The long screw of a linear actuator ends free inside a hollow rod. Something on its tip must keep it from whipping, and must stop the drive nut if the end switch fails.

- Screw tip: a 12 mm shoulder, then an 8 mm end 16 long. It also takes a washer, 16 across and 1.6 thick, and a lock nut 9.2 high and 13 across its flats.
- Rod: bore 19 mm, sliding 254 mm past the tip while the screw turns at up to 141 rpm.
- Drive nut: its end face, 12.5 to 18.6 mm across, arrives from the shoulder's side with up to 5 kN.
- Air must pass along the rod's bore.
- Only the grease on the screw reaches this place.
- 20,000 a year are needed.

This is a thick washer with two duties, to rub lightly and to take a rare hard blow. Sintered steel does both: its pores hold oil for the rubbing, and pressing gives the finished outline, notches included, without cutting.

The outside is 18.6 mm, 0.2 mm clear all round in the 19 mm bore, so it steadies the screw without binding. The hole is 8.12 mm, an easy fit on the tip, and the lock nut clamps the disc against the shoulder.

It is 4 mm thick, which leaves length for washer and nut. The drive nut strikes a ring of about 139 mm², so 5 kN makes 36 MPa. The 16 mm washer reaches behind just over half of that ring, but it is thin and itself rests on the lock nut's face, about 12 mm across. So the disc is bent as well as squeezed: the blow lands at a mean radius of 7.9 mm, 1.9 mm outside its support. With the section left at the notches, that makes 6 × (5000 × 1.9 / 2π) / (4.06 × 4² × ln(7.8 / 4.06)), or about 210 MPa at the hole's edge. Plain sintered iron would yield. The disc needs a copper-carbon sintered steel with a yield point of at least 340 MPa, which holds 1.6 times over.

Three notches of 1.5 mm radius in the rim pass the air through about 10 mm².

The model, in OpenSCAD:

```openscad
// Tip guide. It steadies the screw's tip in the rod and stops the nut; air passes its notches.

$fn = 96;

END_D = 8;
GUIDE_D = 18.6;
GUIDE_L = 4;
eps = 0.01;

module hole(r) {
    translate([0, 0, -eps])
        cylinder(r = r, h = GUIDE_L + 2 * eps);
}

difference() {
    cylinder(d = GUIDE_D, h = GUIDE_L);
    hole(END_D / 2 + 0.06);
    for (a = [60, 180, 300])
        rotate([0, 0, a])
            translate([GUIDE_D / 2, 0, 0])
                hole(1.5);
}
```
